This part closes the top of a switchgear panel whose frame is 745 mm wide and 845 mm deep; positions count from the middle of the front edge, x to the right and y to the rear. The side walls offer flat flanges 42 mm wide, with 5 mm pilot holes for 6.3 mm tapping screws at x ±348.5, y 200 and 645, and captive M8 nuts sit under the part at x ±159.5 and ±215.5, y 42 and 824, for four lifting lugs that stand on top of it. The panel weighs 330 kg. In an internal fault the 741 × 783 mm room below reaches 0.15 bar before its vents open; the part may bow, but it must stay on. Indoor use, 600 a year.

The frame already has flanges all round, so the roof can be a flat 745 × 845 mm sheet with no bends. I take 2 mm galvanised steel, cut by laser, which needs no paint indoors.

Each lug carries 330 × 9.81/4 = 810 N. That load goes through its bolts straight into the nuts below, and the sheet is only clamped between. Eight 9 mm holes clear the M8 bolts, and four 7 mm holes clear the tapping screws.

At 0.15 bar the sheet sees 0.015 × 741 × 783 = 8.7 kN, or about 725 N on each of twelve fasteners if they share it equally. The side edges have only two screws each, 445 mm apart, so the edges will lift most there. That needs a pressure test. The corners are rounded by 2 mm. Left sharp from the laser, the four edges would cut the hands that fit the sheet, so they are broken by 0.3 mm on both faces, round the corners too.

The part in build123d (millimetres):

```python
"""Wide roof."""

from build123d import *

WIDE = 750
DEPTH = 845
HEIGHT = 1850
T = 2  # sheet
EDGE_BREAK = 0.3  # on the outer edges, which hands meet
SEAM = 5  # between neighbouring frames, room for the rivet heads
ROOF_Z = HEIGHT - T
SCREW_HOLE = 7
LUG_T = 4
LUG_Y = (42, 824)
DOWN = (Align.CENTER, Align.CENTER, Align.MAX)
CUT = Mode.SUBTRACT


def half(width):
    """From a panel's middle to the outside of its side wall."""
    return (width - SEAM) / 2


def holes(places, d, depth=3 * T, datum=(0, 0, 0)):
    """Holes that run back from each place; datum is where the piece's origin lies among them."""
    with Locations(*[Pos(-Vector(datum)) * place for place in places]):
        Cylinder(d / 2, depth, align=DOWN, mode=CUT)


def outline(*corners):
    """A sketch through corners (x, y), or (x, y, radius) where they are rounded."""
    with BuildSketch(mode=Mode.PRIVATE) as shape:
        Polygon(*[corner[:2] for corner in corners], align=None)
        for x, y, *radius in corners:
            if radius:
                fillet(shape.vertices().sort_by_distance((x, y, 0))[0], radius[0])
    return shape.sketch


def oblong(x, y, radius):
    return outline((x[0], y[0], radius), (x[1], y[0], radius), (x[1], y[1], radius), (x[0], y[1], radius))


def prism(sketch, length, plane=Plane.XY, mode=Mode.ADD):
    extrude(plane * sketch, length, dir=plane.z_dir, mode=mode)


LUG_BOLT_X = (-28, 28)


def roof_screws(width):
    return [Pos(side * (half(width) - 24), y, HEIGHT) for side in (-1, 1) for y in (200, DEPTH - 200)]


def lug_places(width):
    return [Pos(x, y, HEIGHT) * Rot(0, 0, 180 * k) for x in ((-WIDE / 4, WIDE / 4) if width == WIDE else (0,)) for k, y in enumerate(LUG_Y)]


def lug_bolts(width, y=None):
    return [place * Pos(x, 0, LUG_T) for place in lug_places(width) for x in LUG_BOLT_X if y in (None, place.position.Y)]


width = WIDE

with BuildPart() as roof:
    prism(oblong((-half(width), half(width)), (0, DEPTH), 2), T)
    rims = roof.edges().group_by(Axis.Z)
    chamfer(rims[0] + rims[-1], EDGE_BREAK)  # before the holes, which lie under screw heads and lugs
    holes(roof_screws(width), SCREW_HOLE, datum=(0, 0, ROOF_Z))
    holes(lug_bolts(width), 9, datum=(0, 0, ROOF_Z))

result = roof.part
```
